- Arm of a cargo drone: carries one rotor and the leads to it. The same part must serve two fixed and four folding arms.
- Positions are along the arm from the aircraft's centre, in mm.
- Fixed arms: held in two clamps, 75 bore and 18 wide, at 285 and 455.
- Folding arms: bonded in a 75.3 bore from 238 to 338, crossed by an upright 16 pivot pin at 260.
- All arms: rotor clamps, 75 bore and 18 wide, at 1,231 and 1,369. A cover's inner face stands at 1,407.6.
- 4 mm spring pins from above set the roll, at 285, 455 and 1,369.
- Two 6 mm leads, a 4 mm and a 3 mm one pass out underneath near 1,125, through a grommet for a 20 hole.
- Rotor at 1,300: 380 N upward, 20 N m about the upright axis.
- Outdoors, wet. 120 a year.

The worst bending is where a folding arm leaves its bonded socket: 380 N × (1,300 − 338) mm = 366 N m. Drawn 6061-T6 tube, 75 mm with a 1.5 mm wall, has a section modulus of 6,240 mm³, which gives 59 MPa. It weighs about 1.1 kg and needs only sawing and drilling in a jig, then polishing and clear anodising.

The length runs from 238 to 1,385 mm, so the end stands 7 mm beyond the last clamp. All six tubes get the same holes. The spring-pin holes are 4.2 mm and go through the top wall only. At 455 mm the tube sees 51 MPa, roughly three times that at the hole's edge, still below yield.

The pivot hole is 16.5 mm, so the pin loads the socket and not the thin wall. The 20 mm lead hole is in the lower wall near the rotor, where bending is down to about 11 MPa.

The model, in build123d:

```python
"""Arm tube. Origin at the aircraft's centre."""

from build123d import *

ROTOR_R = 1300  # centre to each rotor shaft
TUBE_D, TUBE_T, TUBE_FROM, TUBE_TO = 75, 1.5, 238, 1385
CABLE_HOLE_AT, CABLE_HOLE = 1125, 20
POD_CLAMP_X = 69  # each side of the rotor shaft
ROOT_CLAMPS = (285, 455)  # on the fixed arms
DOWEL_D = 4
PIVOT_R = 260
PIVOT_D = 16
LOW = (Align.CENTER, Align.CENTER, Align.MIN)


def rod(d, z0, z1, at=(0, 0), mode=Mode.ADD):
    """Adds or cuts a round along Z in the part that is being built."""
    with Locations((*at, z0)):
        Cylinder(d / 2, z1 - z0, align=LOW, mode=mode)


TUBE_PIVOT_HOLE, DOWEL_HOLE, DOWELS_AT = PIVOT_D + 0.5, DOWEL_D + 0.2, (*ROOT_CLAMPS, ROTOR_R + POD_CLAMP_X)

with BuildPart() as tube:
    with BuildSketch(Plane.YZ.offset(TUBE_FROM)):
        Circle(TUBE_D / 2)
        Circle(TUBE_D / 2 - TUBE_T, mode=Mode.SUBTRACT)
    extrude(amount=TUBE_TO - TUBE_FROM)
    rod(TUBE_PIVOT_HOLE, -TUBE_D, TUBE_D, (PIVOT_R, 0), Mode.SUBTRACT)
    rod(CABLE_HOLE, -TUBE_D, 0, (CABLE_HOLE_AT, 0), Mode.SUBTRACT)
    for x in DOWELS_AT:
        rod(DOWEL_HOLE, 0, TUBE_D, (x, 0), Mode.SUBTRACT)

result = tube.part
```
